- A disc magnet, 6 x 3 mm and magnetised across its diameter, tells a sensor chip the angle of a motor's shaft. This part carries the magnet on the shaft's rear end.
- Datum: the shaft's end face. The steel shaft has a 6 H7 hole there, 9 mm deep.
- The chip's face is 9.3 mm behind the datum, on the axis. It reads with 0.5 to 3 mm of air.
- The part turns inside a 20 mm hole.
- Steel close behind the magnet would draw off its field.
- Speed 3,300 rpm, temperature about 120 °C. The angle is stored once at assembly, so the magnet must never slip.
- 10,000 a year.

The material comes first: it must be non-magnetic, and C360 brass also turns quickly in a bar lathe.

I aim for 1.5 mm of air, well inside the chip's range, so normal length errors do not matter. That makes the head 7.8 mm long. The 3 mm magnet sits flush in its end, which leaves 4.8 mm of brass between magnet and steel.

The head is 10 mm across, with a wall of nearly 2 mm round the magnet and 5 mm of air to the surrounding hole. The pocket is 6.1 mm, which leaves a thin gap for adhesive, and has a small chamfer at its mouth.

A 6.02 mm stub, 7 mm long, presses into the shaft with 0.006 to 0.028 mm of interference. The head's shoulder stops on the shaft's face and sets the air gap. The stub ends in a 0.5 mm lead-in and stays clear of the hole's bottom.

The part in OpenSCAD (millimetres):

```openscad
// Magnet holder.

$fn = 96;

LEAD_IN = 0.5;
FLANGE_T = 10;
HOLE_CHAMFER = 0.3;
HOUSING_L = 100;
HOUSING_END_AT = FLANGE_T + HOUSING_L;
SHAFT_END_AT = 118.5;
SHIELD_REGISTER_L = 4;
SHIELD_AT = HOUSING_END_AT - SHIELD_REGISTER_L;
STAND_H = 23;
ENCODER_AT = SHIELD_AT + STAND_H;
SENSOR_H = 1.2;
SENSOR_GAP = 1.5;
SENSE_MAGNET_T = 3;
HOLDER_D = 10;
HOLDER_L = ENCODER_AT - SENSOR_H - SENSOR_GAP - SHAFT_END_AT;
STUB_D = 6.02;
STUB_L = 7;
HOLDER_POCKET_D = 6.1;

module holder() {
    rotate_extrude()
        polygon([
            // stub
            [0, -STUB_L],
            [STUB_D / 2 - LEAD_IN, -STUB_L],
            [STUB_D / 2, -STUB_L + LEAD_IN],
            [STUB_D / 2, 0],
            // head
            [HOLDER_D / 2, 0],
            [HOLDER_D / 2, HOLDER_L],
            // magnet pocket
            [HOLDER_POCKET_D / 2 + HOLE_CHAMFER, HOLDER_L],
            [HOLDER_POCKET_D / 2, HOLDER_L - HOLE_CHAMFER],
            [HOLDER_POCKET_D / 2, HOLDER_L - SENSE_MAGNET_T],
            [0, HOLDER_L - SENSE_MAGNET_T]
        ]);
}

holder();
```
